A free-running track wheel turns on a fixed axle through this part, in mud, under up to 80 N. Take the wheel's seating face as zero, outward positive.

The wheel has a 16 mm bore, a 32.2 mm recess 10 mm deep on the hull side, and four M3 shoulder screws on a 24 mm circle with 7 mm of thread. The axle's journal, 9.94 mm, runs from −9.7 to 10.7 mm. Inboard of it is a 14 mm seal land with a 20 mm collar behind, at −13.5 mm. Outboard are a 12.6 mm thrust flange, 1.5 mm thick, and a 10 mm seal land that ends at 16 mm.

A stock flanged bush, 10 × 13 × 20 mm with a 16 × 1.5 mm flange, and lip seals of 14 × 20 × 3 and 10 × 14 × 3 mm are to be used. 400 a year.

Grit would ruin a plain bush, so both its ends and its thrust faces must lie between the seals. That sets the length: the flange is 13 mm thick and the pilot 15.5 mm long.

I turn the hub from 6061-T6. The 13 mm bush seat and the 14 mm outer seal seat are bored in one chucking, so they share an axis. The hub is then turned round for the 17 mm room about the bush's flange and the 20 mm inner seal seat. Its back ends 0.5 mm from the axle's collar, which shields that seal.

Outside, a 15.95 mm pilot centres the wheel and a 32 mm flange seats it. The wall round the outer seal is about 1 mm, enough since the load passes through the bush further in.

The four M3 holes are blind, tapped 7.8 mm deep, so they open no path to the grease. At 80 N the bush carries 80 / (10 × 20) = 0.4 MPa.

The part in CadQuery (millimetres):

```python
"""Idler hub."""

import cadquery as cq

BREAK = 0.5  # lead-in chamfers
WHEEL_PCD = 24
HUB_D = 32
HUB_T = 8
PILOT_D = 15.95
PILOT_LEAD = 0.3
BUSH_OD = 13
BUSH_L = 20
BUSH_T = 1.5
INNER_SEAL = (14, 20)
OUTER_SEAL = (10, 14)
SEAL_W = 3
SEAL_ROOM = 2
IDLER_FLANGE_T, IDLER_PILOT_L = HUB_T + SEAL_ROOM + SEAL_W, BUSH_L - BUSH_T - HUB_T + SEAL_ROOM + SEAL_W
FLANGE_ROOM, IDLER_TAP, IDLER_DRILL = 17, 7.8, 9.5  # round the bush's flange; the wheel screws' blind holes


def turned(profile):
    """The solid that the outline (radius, z) sweeps about z."""
    return cq.Workplane("XZ").polyline(profile).close().revolve(360, (0, 0, 0), (0, 1, 0))


def hub_outside(flange_t, pilot_l):
    """Flange and pilot as (radius, z), from the flange's back to the pilot's end; the wheel seats on z = 0."""
    flange, pilot = HUB_D / 2, PILOT_D / 2
    return [(flange - BREAK, -flange_t), (flange, BREAK - flange_t), (flange, -BREAK), (flange - BREAK, 0),
            (pilot, 0), (pilot, pilot_l - PILOT_LEAD), (pilot - PILOT_LEAD, pilot_l)]


seat, room, inner, outer = BUSH_OD / 2, FLANGE_ROOM / 2, INNER_SEAL[1] / 2, OUTER_SEAL[1] / 2  # H7 for the bush, H8 for the seals
back, end = -IDLER_FLANGE_T, IDLER_PILOT_L
hub = turned([(seat, BREAK - HUB_T), (seat + BREAK, -HUB_T), (room, -HUB_T), (room, back + SEAL_W), (inner, back + SEAL_W), (inner, back + BREAK), (inner + BREAK, back),
              *hub_outside(IDLER_FLANGE_T, end), (outer + PILOT_LEAD, end), (outer, end - PILOT_LEAD), (outer, end - SEAL_W), (seat, end - SEAL_W)])

screws = cq.Workplane("XY").polarArray(WHEEL_PCD / 2, 45, 360, 4)
hub = hub.cut(screws.circle(1.5).extrude(-IDLER_TAP))  # M3
hub = hub.cut(screws.circle(1.25).extrude(-(IDLER_DRILL - 0.75)))

result = hub
```
